An operator standing behind a cleaning robot uses a touch screen and two M8 push buttons on a console that slopes at 29°, and this housing holds them on the painted steel shell. Its datum is the centre of a 60 mm cable hole in the slope: the shell is flat from 76 mm below to 94 mm above it and then curves away with radii of 45 and 100 mm (past the upper curve it runs level for 16 mm and falls away with a radius of 90 mm), screws for 2.9 mm threads come up from inside the shell at 58 mm below and 82 mm above, each 113 mm to both sides, and a 44 mm stop button stands 73 mm above and 172 mm to the right. The screen is centred on the datum, with a rim of 130 × 204 × 3 mm and a body of 119 × 193 × 14 mm behind it; a 46 × 12 mm Wi-Fi antenna must also work from inside, disinfectant is wiped over everything, and 100 a year are wanted.

The antenna rules out metal, and 100 a year are too few to pay for a mould, so the housing is sintered from PA12 and painted against disinfectant. The walls are 3 mm.

The screen drops into a 3 mm recess and sits flush on a 5 mm ledge. With the pod 37 mm high, 20 mm remain under the screen's body for leads to turn down into the cable hole.

The lower edge is cut to the shell's own shape. It follows the shell's curves, and the upper wall comes down on the crown's level 16 mm, so the joint is even all round and can be bedded in sealant. For this the upper wall stands at 66° to the slope. At 57° it would come down past the level part, where the shell falls away: there the block, which ends 30 mm below the slope's plane, would leave the outer 2.4 mm of the foot clear of the shell, by up to 1.6 mm, and the groove would hold dirt. A deeper block would close the groove, but leave the foot an edge of only 12°, too thin to sinter cleanly; here it is 37°.

Four 9 mm pillars take the screws from below, in blind 2.3 mm holes, so no screw shows or leaks. At 256 mm wide, the pod clears the stop button by 22 mm. One button hole is in the top, right of the screen, and the other in the right-hand wall; their nuts go on from the open underside. Outer edges are rounded for wiping.

CAD program (FreeCAD, mm):

```python
"""Console pod. Built on the console's slope: x runs up the slope, y to the operator's left, z stands square to it.
The origin lies in the slope's plane, 103 mm below the centre of the cable hole."""

import FreeCAD as App
import Part
from FreeCAD import Vector
from math import radians, sin, tan

LENGTH = 680
WIDTH = 470
BELT, DECK, CROWN = 327, 905, 1040
SLOPE_Z, SLOPE, FALL, RAMP = 932, 29, 38, 14
KNEE_X, DECK_X = 72, 162
POD_U0, POD_U1, POD_H, POD_W, POD_WALL = 22, 232, 37, 256, 3
POD_SCREWS = [(u, y) for u in (45, 185) for y in (-113, 113)]
SCREEN_U = 103
SCREEN = (130, 204, 3)
SCREEN_LEDGE = 5
BUTTON_U, BUTTON_Y, BUTTON_H, BUTTON_D = 150, -113, 21, 8
PANEL_PLAY = 0.5  # a panel's hole is this much wider than the threaded barrel in it
Y = Vector(0, 1, 0)
Z = Vector(0, 0, 1)


def outline(corners):
    """A face in the XZ plane through corners (x, z) or (x, z, radius)."""
    points, legs = [Vector(c[0], 0, c[1]) for c in corners], []
    for k, (corner, p) in enumerate(zip(corners, points)):
        if len(corner) > 2:
            a, b = (points[k - 1] - p).normalize(), (points[(k + 1) % len(points)] - p).normalize()
            half = a.getAngle(b) / 2
            reach = corner[2] / tan(half)
            middle = (a + b).normalize() * (corner[2] / sin(half) - corner[2])
            legs.append([p + a * reach, p + middle, p + b * reach])
        else:
            legs.append([p])
    edges = []
    for leg, after in zip(legs, legs[1:] + legs[:1]):
        if len(leg) == 3:
            edges.append(Part.Arc(*leg).toShape())
        edges.append(Part.LineSegment(leg[-1], after[0]).toShape())
    return Part.Face(Part.Wire(edges))


def rounded_block(length, width, depth, radius):
    """A block with rounded corners, centred on the screen, from the pod's top down."""
    block = Part.makeBox(length, width, depth, Vector(SCREEN_U - length / 2, -width / 2, POD_H - depth))
    return block.makeFillet(radius, [e for e in block.Edges if e.BoundBox.ZLength > depth / 2])


def drill(at, along, d, depth):
    """The body of a drilled hole, with the drill's point at its end."""
    r = d / 2
    barrel = Part.makeCylinder(r, depth + 0.2, at - along * 0.2, along)
    return barrel.fuse(Part.makeCone(r, 0, 0.6 * r, at + along * depth, along))


KNEE_Z = DECK + (DECK_X - KNEE_X) * tan(radians(RAMP))
CROWN_X0 = -LENGTH / 2 + (CROWN - SLOPE_Z) / tan(radians(SLOPE))
CROWN_X1 = KNEE_X - (CROWN - KNEE_Z) / tan(radians(FALL))
TOP_LINE = [(LENGTH / 2, DECK, 5), (DECK_X, DECK, 80), (KNEE_X, KNEE_Z, 150), (CROWN_X1, CROWN, 90), (CROWN_X0, CROWN, 100), (-LENGTH / 2, SLOPE_Z, 45)]
SIDE_OUTLINE = [(-LENGTH / 2, BELT), (LENGTH / 2, BELT), *TOP_LINE]

CONSOLE = App.Placement(Vector(-LENGTH / 2, 0, SLOPE_Z), App.Rotation(Y, -SLOPE))
BUTTONS = [(Vector(BUTTON_U, BUTTON_Y, POD_H), -Z), (Vector(BUTTON_U + 3, -POD_W / 2, BUTTON_H), Y)]

cabinet = outline(SIDE_OUTLINE).translated(Y * -WIDTH).extrude(Y * (2 * WIDTH))
cabinet = cabinet.transformed(CONSOLE.inverse().toMatrix())

blocks = []
for wall in (0, POD_WALL):
    # the upper wall is steep enough to land on the crown's level part
    side = outline([(POD_U0 - 12 + wall, -30), (POD_U1 + 30 - 1.1 * wall, -30), (POD_U1 - 0.65 * wall, POD_H - wall, 30 - wall), (POD_U0 + 3 + wall, POD_H - wall, 12 - wall)])
    block = side.translated(Y * (wall - POD_W / 2)).extrude(Y * (POD_W - 2 * wall))
    blocks.append(block.makeFillet(7 - wall, [e for e in block.Edges if abs(e.CenterOfMass.y) > 1 and e.CenterOfMass.z > -29]))
pod = blocks[0].cut(blocks[1])

frame = rounded_block(SCREEN[0] + 6, SCREEN[1] + 6, SCREEN[2] + POD_WALL, 6)
posts = [Part.makeCylinder(4.5, POD_H - 2, Vector(u, y, 0)) for u, y in POD_SCREWS]
pod = pod.fuse([frame, *posts]).removeSplitter()
pod = pod.cut(cabinet)

for size, depth in ((0.6, SCREEN[2]), (-2 * SCREEN_LEDGE, POD_H / 2)):
    pod = pod.cut(rounded_block(SCREEN[0] + size, SCREEN[1] + size, depth, 3))

holes = [drill(Vector(u, y, 0), Z, 2.3, 11) for u, y in POD_SCREWS]
holes += [drill(at, along, BUTTON_D + PANEL_PLAY, POD_WALL + 1) for at, along in BUTTONS]
pod = pod.cut(holes)

result = pod.removeSplitter()
Part.show(result)
```
